Our robot's face has an opening that shows a display behind it. Please design the pane that closes it. The opening is 326 mm wide and 180 mm high with 38 mm corner radii, in a 3 mm ABS panel. The panel is curved across its width only, to a 2000 mm radius on the outside.

The pane goes in from behind and must not stand proud. The display's glass is 30 to 37 mm behind it. When the display is off, people shouldn't see the bars and wires around it; when it is on, the eyes and smile must be bright and undistorted. Someone may press a flat hand on it with 60 N. Indoors, wiped often, one a year.

Tinted acrylic hides the dark interior and lets a lit display through. A 2 mm sheet is laser cut, then crowned hot over a form to 1997 mm radius, the inside of the panel. Left flat, it would stand off by about 7 mm in the middle and the glue would have to pull it in for good.

The pane is 342 x 196 mm with 46 mm corners. That gives an 8 mm glue lap all round, hidden behind the panel.

For the hand, I count only a strip 100 mm wide that spans the 180 mm height, with the load spread along it. The moment is 60 × 180 / 8 = 1,350 N mm, on a section of 100 × 2² / 6 = 67 mm³, so 20 MPa, where acrylic stands some 70. That strip alone would give by about 22 mm, still short of the display.

The model, in CadQuery:

```python
"""Window. In the face's coordinates x runs across the face, y up it and z out of it.

The middle of the opening is at x = 0, y = 238, and the panel's outside is at z = 19 there.
"""

import cadquery as cq

SKIN = 3  # ABS sheet of all flat and bent panels
FACE_R, FACE_CROWN = 2000, 19
WINDOW_W, WINDOW_H, WINDOW_S, WINDOW_R = 326, 180, 238, 38  # S: up the face
PANE_T, PANE_LAP = 2, 8
FAR = 1000


def crown_body(depth=0):
    """All that lies behind the face, in the face's coordinates."""
    return (
        cq.Workplane("XZ", origin=(0, -FAR, FACE_CROWN - FACE_R))
        .circle(FACE_R - depth)
        .extrude(-2 * FAR)
    )


pane = (
    cq.Workplane("XY", origin=(0, WINDOW_S, 0))
    .rect(WINDOW_W + 2 * PANE_LAP, WINDOW_H + 2 * PANE_LAP)
    .extrude(2 * FACE_CROWN)
    .edges("|Z")
    .fillet(WINDOW_R + PANE_LAP)
    .intersect(crown_body(SKIN))
    .cut(crown_body(SKIN + PANE_T))
)

result = pane
```
